Design the link between a robot's shoulder and its elbow, 1,150 mm apart. It stands beside the machine's middle plane, in which the load acts. Sideways distances run from that plane, heights from the shoulder axis.
- Shoulder reducer: 326 mm body entering from the middle, flange seat at 60 mm, sixteen M12 on a 352 mm circle; 13.5 kN m peak.
- Elbow reducer: seat at 198 mm, 120 mm pilot, twelve M16 on a 190 mm circle, screwed from outside; 10.5 kN m peak.
- A balancing rod pulls rearward with up to 43 kN, 255 mm out, on a 30 mm pin 204 mm behind the shoulder axis. Its end is 50 mm wide and swings.
- Two shoulder stop buffers at radius 243, each 56 kN.
- The forearm's buffers strike this part 205 mm below the elbow, with 51 kN.
- A 38 mm cable conduit runs from shoulder to elbow, protected. Two clamps hold it, at heights of 190 and 890 mm, each by two M6 screws from outside, 56 mm apart.
- The hub holds the shoulder reducer's oil, with a drain and a filler plug M16 x 1.5.
- Gauge pins set the zero of both joints: the shoulder's finds a notch in this part at radius 209, 52 mm out and 143 degrees from the front over the top; the elbow's sits in this part, in an M10 thread 180 mm above the elbow axis.
- An M6 earth stud at the elbow, on bare metal.
- Oil and grit outside; 1,000 a year.

Because the load acts beside the link, it twists as well as bends. A closed box resists both, so the arm is a hollow sand casting in ductile iron with 12 mm walls. The core that makes it hollow also makes the conduit's channel, open at the foot and at the elbow.

The outer face has no groove, so that its wall keeps its 12 mm. A groove 6.6 mm deep would leave about 5.5 mm over the core, which is too thin for so long a casting, whose core can shift by 2 mm. The clamps' pads, 52 mm high, are milled over a height of only 60 mm, which stays clear of this wall. A round 124 mm facing would run past them into it, by up to 5 mm below the upper one, and leave about 7 mm.

The hub is 410 mm across, to surround the 326 mm reducer and its screws. The box narrows to about 255 mm at its waist. At the elbow a 26 mm wall carries the reducer, and a 232 mm opening behind it admits the twelve screws and their driver.

The rod's pin is held on both sides of a 60 mm fork, which leaves 5 mm beside each face of the rod end. The rod passes through a slot with a fully round end, and the rear wall is thicker round it.

Cast lugs back the two buffers, and a cast nose below the elbow meets the forearm's.

The part in FreeCAD (millimetres):

```python
"""Link arm. The origin is where the shoulder axis meets the machine's middle plane; x runs forward and z up to the elbow, and the arm lies on the side of negative y."""

import math
import FreeCAD as App
import Part
from FreeCAD import Vector

LINK_LENGTH = 1150
MASTERING = {"A1": -20, "A2": -90, "A3": 20, "A4": 0, "A5": 0, "A6": 0}  # where each gauge pin drops into its notch
STOCK = 3  # on machined faces of castings
LEAD_IN = 0.8
PITCH = {3: 0.5, 4: 0.7, 5: 0.8, 6: 1, 8: 1.25, 10: 1.5, 12: 1.75, 16: 2, 20: 2.5, 24: 3}
WAYS = {"+X": (1, 0, 0), "-X": (-1, 0, 0), "+Y": (0, 1, 0), "-Y": (0, -1, 0), "+Z": (0, 0, 1), "-Z": (0, 0, -1)}


def facing(way, x=0, y=0, z=0):
    """The plane through a point that looks along an axis."""
    x_dir = Vector(0, 1, 0) if way[1] == "X" else Vector(1, 0, 0)
    z_dir = Vector(*WAYS[way])
    return App.Placement(Vector(x, y, z), App.Rotation(x_dir, z_dir.cross(x_dir), z_dir, "ZXY"))


def turn(plane, angle):
    return plane * App.Placement(Vector(), App.Rotation(Vector(0, 0, 1), angle))


def tilt(plane, angle):
    return plane * App.Placement(Vector(), App.Rotation(Vector(1, 0, 0), angle))


def shift(plane, u=0, v=0, w=0):
    return plane * App.Placement(Vector(u, v, w), App.Rotation())


def flip(plane):
    return tilt(plane, 180)


def placed(shape, plane):
    return shape.transformed(plane.toMatrix())


def polar(radius, angle):
    return radius * math.cos(math.radians(angle)), radius * math.sin(math.radians(angle))


def ring(radius, count, first=None):
    """Evenly spaced points, half a step off the x axis unless the first is given."""
    return [polar(radius, (180 / count if first is None else first) + 360 * k / count) for k in range(count)]


def outline(corners, arcs=False):
    """A face through corners (u, v); a third number rounds the corner over that length of each side, with a parabola or an arc."""
    spots, bends = [Vector(c[0], c[1], 0) for c in corners], []
    for k, corner in enumerate(corners):
        sides = [p - spots[k] for p in (spots[k - 1], spots[(k + 1) % len(spots)])]
        backs = [min(corner[2] if len(corner) > 2 else 0, 0.46 * side.Length) for side in sides]
        bends.append([spots[k] + side * ((min(backs) if arcs else back) / side.Length) for side, back in zip(sides, backs)])
    edges = []
    for k, (start, end) in enumerate(bends):
        if (end - start).Length > 1e-5:
            if arcs:
                middle = (start + end) * 0.5
                sine = (start - middle).Length / (start - spots[k]).Length
                edges.append(Part.Arc(start, spots[k] + (middle - spots[k]) * (1 / (1 + sine)), end).toShape())
            else:
                curve = Part.BezierCurve()
                curve.setPoles([start, spots[k], end])
                edges.append(curve.toShape())
        edges.append(Part.LineSegment(end, bends[(k + 1) % len(bends)][0]).toShape())
    return Part.Face(Part.Wire(edges))


def panel(u0, u1, v0, v1, corner=0):
    """A rectangle, with corners of that radius."""
    return outline([(u0, v0, corner), (u1, v0, corner), (u1, v1, corner), (u0, v1, corner)], arcs=True)


def disc(d, at=(0, 0)):
    return Part.Face(Part.Wire([Part.makeCircle(d / 2, Vector(at[0], at[1], 0))]))


def slot(length, width, at=(0, 0), angle=0):
    r = width / 2
    a = length / 2 - r
    edges = [Part.LineSegment(Vector(-a, -r, 0), Vector(a, -r, 0)).toShape(),
             Part.Arc(Vector(a, -r, 0), Vector(a + r, 0, 0), Vector(a, r, 0)).toShape(),
             Part.LineSegment(Vector(a, r, 0), Vector(-a, r, 0)).toShape(),
             Part.Arc(Vector(-a, r, 0), Vector(-a - r, 0, 0), Vector(-a, -r, 0)).toShape()]
    return placed(Part.Face(Part.Wire(edges)), turn(shift(App.Placement(), *at), angle))


def pull(sketch, start, end, plane):
    """Extrudes a sketch between two heights over a plane."""
    return placed(sketch.extrude(Vector(0, 0, end - start)), shift(plane, 0, 0, start))


def across(sketch, y0, y1):
    """Extrudes a side view (x, z) from y0 to y1."""
    return pull(sketch, -y1, -y0, facing("-Y"))


def spin(profile, plane):
    """Revolves corners (radius, height) about a plane's normal."""
    face = placed(outline(profile, arcs=True), facing("-Y"))
    return placed(face.revolve(Vector(0, 0, 0), Vector(0, 0, 1), 360), plane)


def loft(sections, ruled=False):
    return Part.makeLoft([section.OuterWire for section in sections], True, ruled, False, 8)


def smooth(rows, count):
    """Rows at even steps on curves that pass through the given rows and never overshoot them."""
    spans = [math.hypot(b[0] - a[0], max(abs(v - u) for u, v in zip(a[1:], b[1:]))) for a, b in zip(rows, rows[1:])]
    rates = [[(v - u) / h for u, v in zip(a, b)] for a, b, h in zip(rows, rows[1:], spans)]
    slopes = [rates[0], *([2 * p * q / (p + q) if p * q > 0 else 0 for p, q in zip(a, b)] for a, b in zip(rates, rates[1:])), rates[-1]]
    for i in range(count):
        s, k = i * sum(spans) / (count - 1), 0
        while k < len(spans) - 1 and s > spans[k]:
            s, k = s - spans[k], k + 1
        t, h = s / spans[k], spans[k]
        yield [(1 + 2 * t) * (1 - t) ** 2 * a + t * (1 - t) ** 2 * h * p + t * t * (3 - 2 * t) * b + t * t * (t - 1) * h * q
               for a, b, p, q in zip(rows[k], rows[k + 1], slopes[k], slopes[k + 1])]


def seat(floor, d, height, mouth=0):
    """A round machined face, with the wall that rises from it toward the tool."""
    # mouth: length of a fitting bore, which has a lead-in if it ends in a face
    r = d / 2
    lead = [(r, mouth - LEAD_IN), (r + LEAD_IN, mouth), (r + LEAD_IN, height)] if 0 < mouth < height else [(r, height)]
    return spin([(0, 0), (r, 0), *lead, (0, height)], floor)


def pocket(floor, length, width, height, corner=10):
    """An oblong machined face, with the wall that rises from it toward the tool."""
    return pull(panel(-length / 2, length / 2, -width / 2, width / 2, corner), 0, height, floor)


def holes(face, at, d, depth, thread=0, pitch=0, point=140):
    """A pattern of holes into a face: drilled, or tapped to the length of thread."""
    r = d / 2
    core = round(d - (pitch or PITCH[d]), 2) / 2 if thread else r
    step = [(r, -thread), (core, -thread)] if thread else []
    profile = [(0, 0.5), (r, 0.5), *step, (core, -depth), (0, -depth - core / math.tan(math.radians(point / 2)))]
    return [spin(profile, shift(face, *spot)) for spot in at]


def tapped(face, at, d, thread):
    return holes(face, at, d, thread + 3 * PITCH[d], thread)


def spot_faces(face, at, d, height):
    return [seat(shift(face, *spot), d, height) for spot in at]


# A2: two-stage cycloidal reducer 265:1, 5500 N m, tilting moment 19000 N m
A2_BODY, A2_FLANGE, A2_FLANGE_TO, A2_CASE_BOLTS = 326, 376, 60, ring(176, 16)
# A3: two-stage cycloidal reducer 251:1, 4400 N m, tilting moment 7000 N m
A3_PILOT, A3_CARRIER_BOLTS = 120, ring(95, 12)
A3_FACE = -198
CLAMP_BOLTS = [(-28, 0), (28, 0)]
BUFFER, BUFFER_BACK = (56, 40, 36), 12  # it is struck along x, and backs on a cast lug behind its screw
HOLDER = (12, 44, 20)
NOTCH_PAD, NOTCH_PAD_WIDTH = 4, 24  # on castings the notch is in a milled pad: the gauge pin clears the pad by 1.5 and the raw metal by 5.5
ONE = [(0, 0)]


def bore(face, d, depth):
    """A fitting bore into a machined face."""
    return seat(shift(face, 0, 0, -depth), d, depth + 0.5, mouth=depth)


def buffer_seat(face):
    length, width, height = BUFFER
    return [pocket(turn(shift(face, length / 2 - BUFFER_BACK), 90), width + 22, length, height + 1), *tapped(face, ONE, 8, 17)]


def oil_hole(face, depth, thread=13):
    """For an M16 x 1.5 plug, DIN 908."""
    return holes(face, ONE, 16, depth, thread, pitch=1.5)


def oil_port(face, depth, thread=13):
    return [seat(face, 25, 12), *oil_hole(face, depth, thread)]


def notch(face):
    """The sunk cone whose lowest point a gauge pin finds."""
    return holes(face, ONE, 8, 0.5, point=118)


def radial(plane, radius, angle, height=0):
    """The plane that looks outward from a place round another plane's normal."""
    return turn(plane, angle) * facing("+X", radius, 0, height)


def boss(face, length, width, depth):
    """A tapering cast pad under a face, with stock on it."""
    return loft([placed(slot(length + grow, width + grow), shift(face, 0, 0, z)) for z, grow in ((STOCK, 0), (-depth, depth / 4))])


BALANCE_Y = -255
HUB_D, A2_GAUGE_ANGLE = 410, 143
LINK_ROWS = [(-150, -118, 176, -290, 12, -168, -90, 62), (-75, -182, 202, -308, 16, -178, -80, 45), (0, -214, 216, -325, 18, -192, -78, 40),
             (100, -206, 210, -348, 20, -215, -98, 30), (200, -178, 196, -364, 22, -236, -128, 28), (350, -150, 171, -382, 22, -255, -150, 24),
             (520, -129, 146, -391, 20, -260, -160, 18), (720, -121, 134, -382, 18, -245, -162, 14), (860, -126, 138, -360, 14, -236, -172, 14),
             (950, -133, 143, -341, 12, -236, -196, 14),
             (1050, -148, 154, -316, 8, -232, -204, 15), (1150, -168, 168, -289, 7, -226, -204, 16), (1205, -159, 159, -275, 6, -224, -204, 15),
             (1255, -131, 131, -262, 5, -222, -204, 14), (1292, -90, 90, -253, 4, -220, -204, 12), (1316, -28, 28, -247, 2, -219, -205, 8)]
LINK_WALL = 12
HUB_RIM = facing("+Y", y=-8)
HUB = [(0, STOCK - 8), (HUB_D / 2, STOCK - 8), (HUB_D / 2, -150, 24), (156, -156, 4), (150, -168, 6), (0, -172)]
HUB_ROOM = [(0, 30), (193, 30), (191, -A2_FLANGE_TO + STOCK), (A2_BODY / 2 - STOCK, -A2_FLANGE_TO + STOCK), (A2_BODY / 2 - STOCK, -132), (144, -140), (0, -152)]
LINK_PIN, LINK_PIN_D, EAR_D, EAR_FACE, FORK_HALF = (-204, 0), 30, 112, -338, 30
EAR_BLEND = [(0, -257, -338), (50, -235, -338), (110, -209, -336), (190, -178, -332)]  # height, rear edge, outer face
MOUTH_ARCH = [(-300, -260), (-300, 0), (-150, 0), (-100, 26, 30), (0, 76, 60), (130, 68, 40), (186, 20, 20), (150, -260)]
MOUTH_SLOPE = [(-420, 60), (-296, 24, 30), (-200, -62, 40), (-186, -200), (-420, -200)]
ROD_SLOT, ROD_SLOT_FRONT, FORK_FLAT = slot(260, 2 * FORK_HALF, (BALANCE_Y, -20), 90), -146, -172
ELBOW_FACE = facing("+Y", 0, A3_FACE, LINK_LENGTH)
ELBOW_WALL, ELBOW_OPENING, ELBOW_COVER_D, ELBOW_TILT = 26, 232, 270, 15
ELBOW_COVER_FACE = tilt(facing("-Y", 0, -289, LINK_LENGTH), -ELBOW_TILT)
ELBOW_COVER_BOLTS = ring(127, 6, 0)
LINK_BUFFERS = [shift(turn(facing("+Y", x, -50, z), side * 90 - angle), -22) for angle, side in ((-7, 1), (72, -1)) for x, z in [polar(243, angle)]]
BUFFER_HEEL = [(-40, 22, 20), (-100, -85)]  # along the buffer, outward
LINK_PADS = [facing("-Y", 0, -391, 190), facing("-Y", 0, -376, 890)]
LINK_PAD_WALL = 33
LINK_PAD_FACING = (124, 60)  # length and height: it covers a pad, and stays clear of the wall above and below
LINK_PLUGS = [facing("-Y", x, -166, z) for x, z in (polar(128, -90), polar(128, 0))]  # drain and filler
A3_GAUGE_OUT, A2_NOTCH_ANGLE = 180, A2_GAUGE_ANGLE + MASTERING["A2"] + 90
LINK_GAUGE, LINK_EARTH = facing("-Y", 0, -206, LINK_LENGTH + A3_GAUGE_OUT), facing("-Y", -50, A3_FACE - ELBOW_WALL, LINK_LENGTH)
LINK_NOTCH = notch(radial(facing("-Y", y=-42 - HOLDER[2] / 2), HUB_D / 2 + NOTCH_PAD, A2_NOTCH_ANGLE))
LINK_NOTCH_PAD = shift(turn(facing("+Y", y=-62), -A2_NOTCH_ANGLE), HUB_D / 2 + NOTCH_PAD)
EAR_SEAT, LINK_PIN_BOLTS = facing("-Y", LINK_PIN[0], EAR_FACE), ring(23.5, 4)
A2_SEAT = facing("+Y", y=-A2_FLANGE_TO)
LINK_CUTS = [seat(HUB_RIM, 430, STOCK + 1), seat(A2_SEAT, A2_FLANGE + 4, STOCK + 1), bore(A2_SEAT, A2_BODY, 62),
             *tapped(A2_SEAT, A2_CASE_BOLTS, 12, 24), pocket(turn(shift(LINK_NOTCH_PAD, 11, 0, -STOCK), 90), 70, 22, 30),
             seat(ELBOW_FACE, 300, STOCK + 3), bore(ELBOW_FACE, A3_PILOT, 8), *holes(ELBOW_FACE, A3_CARRIER_BOLTS, 17.5, ELBOW_WALL + 4),
             *(cut for face in LINK_BUFFERS for cut in buffer_seat(face)), seat(LINK_GAUGE, 22, 40), *tapped(LINK_GAUGE, ONE, 10, 15),
             *spot_faces(flip(shift(ELBOW_FACE, 0, 0, -ELBOW_WALL)), A3_CARRIER_BOLTS, 27, 4),
             seat(EAR_SEAT, 64, 12), bore(EAR_SEAT, LINK_PIN_D, 148), *tapped(EAR_SEAT, LINK_PIN_BOLTS, 6, 12), seat(LINK_EARTH, 27, 4), *tapped(LINK_EARTH, ONE, 6, 11.5),
             *(cut for face in LINK_PADS for cut in (pocket(face, *LINK_PAD_FACING, 16), *holes(face, CLAMP_BOLTS, 6.6, LINK_PAD_WALL + 2))),
             *(cut for face in LINK_PLUGS for cut in oil_port(face, 26)),
             seat(ELBOW_COVER_FACE, ELBOW_COVER_D + 2, 14), *tapped(ELBOW_COVER_FACE, ELBOW_COVER_BOLTS, 5, 10)]


def link_section(z, rear, front, outer, crown, crease, inner, bevel, wall=0):
    rear, front, outer, inner = rear + wall, front - wall, outer + wall, inner - wall
    corners = [(0, outer - 1.3 * crown, 200), (front - 8, outer, 20), (front, crease, 10), (front - bevel, inner - 5, 26),
               (0, inner, 200), (rear + bevel, inner - 5, 26), (rear, crease, 10), (rear + 8, outer, 20)]
    return outline(corners).translated(Vector(0, 0, z))


def link_ears():
    return [across(disc(EAR_D, LINK_PIN), EAR_FACE - 2, BALANCE_Y - FORK_HALF),
            across(disc(EAR_D - 28, LINK_PIN), BALANCE_Y + FORK_HALF, -150)]


def link_buffer_lug(face, out):
    lugs = []
    for front, top in (([(62, -60), (44, 22, 6)], STOCK), ([(STOCK - BUFFER_BACK, -50), (STOCK - BUFFER_BACK, 22)], BUFFER[2] - 2)):
        lugs.append(pull(outline([(u, out * v, *rest) for u, v, *rest in front + BUFFER_HEEL]), -26, top, face))
    return lugs[0].fuse(lugs[1]).removeSplitter()


def link_body():
    body = loft([link_section(*row) for row in smooth(LINK_ROWS, 36)])
    additions = [
        spin(HUB, facing("+Y")),
        pull(panel(-12, STOCK, -NOTCH_PAD_WIDTH / 2, NOTCH_PAD_WIDTH / 2, 2), 0, HOLDER[2], LINK_NOTCH_PAD),
        *link_ears(),
        loft([panel(rear, -150, outer, BALANCE_Y - FORK_HALF - 1, 10).translated(Vector(0, 0, z)) for z, rear, outer in EAR_BLEND]),
        spin([(0, STOCK), (140, STOCK), (146, -14), (0, -14)], ELBOW_FACE),
        across(slot(70, 48, (0, LINK_LENGTH + 165), 90), -240, -194),
        across(slot(64, 36, (0, LINK_LENGTH - 205), 90), -212, -160),
        across(slot(70, 48, polar(166, -52), -52), -166, -120),
        *(link_buffer_lug(face, out) for face, out in zip(LINK_BUFFERS, (-1, 1))),
        *(boss(face, 116, 52, 28) for face in LINK_PADS)]
    for addition in additions:
        body = body.fuse(addition)
    return body


def link_room():
    room = loft([link_section(*row, LINK_WALL) for row in ((-170, *LINK_ROWS[0][1:]), *smooth(LINK_ROWS[:11], 18))], ruled=True)
    room = room.common(Part.makeBox(500, 600, 1400, Vector(FORK_FLAT, -500, -200)))
    room = room.fuse(across(outline(MOUTH_ARCH), -430, -158))
    room = room.fuse(pull(outline(MOUTH_SLOPE), 100, 260, facing("+X")))
    room = room.cut(spin([(r - 1 if r else 0, y + 1, *rest) for r, y, *rest in HUB], facing("+Y")))
    for ear in link_ears():
        room = room.cut(ear)
    room = room.fuse(pull(ROD_SLOT, -330, ROD_SLOT_FRONT, facing("+X")))
    room = room.cut(pull(disc(300), -ELBOW_WALL - 2, 10, ELBOW_FACE))
    room = room.fuse(across(slot(288, 278, (0, LINK_LENGTH - 14)), A3_FACE - 80, A3_FACE - ELBOW_WALL - 2))
    room = room.cut(pull(disc(ELBOW_COVER_D + 22), -17, 30, ELBOW_COVER_FACE))
    room = room.fuse(pull(disc(ELBOW_OPENING), -180, -ELBOW_WALL - 2, ELBOW_FACE))
    for face in LINK_PADS:
        room = room.cut(pull(slot(100, 44), -LINK_PAD_WALL, 10, face))
    room = room.fuse(spin(HUB_ROOM, facing("+Y")))
    room = room.fuse(across(disc(22, LINK_PIN), EAR_FACE - 30, -168))
    return room.removeSplitter()


arm = link_body().cut(link_room())
arm = arm.cut([*LINK_CUTS, *LINK_NOTCH])

result = arm
Part.show(result)
```
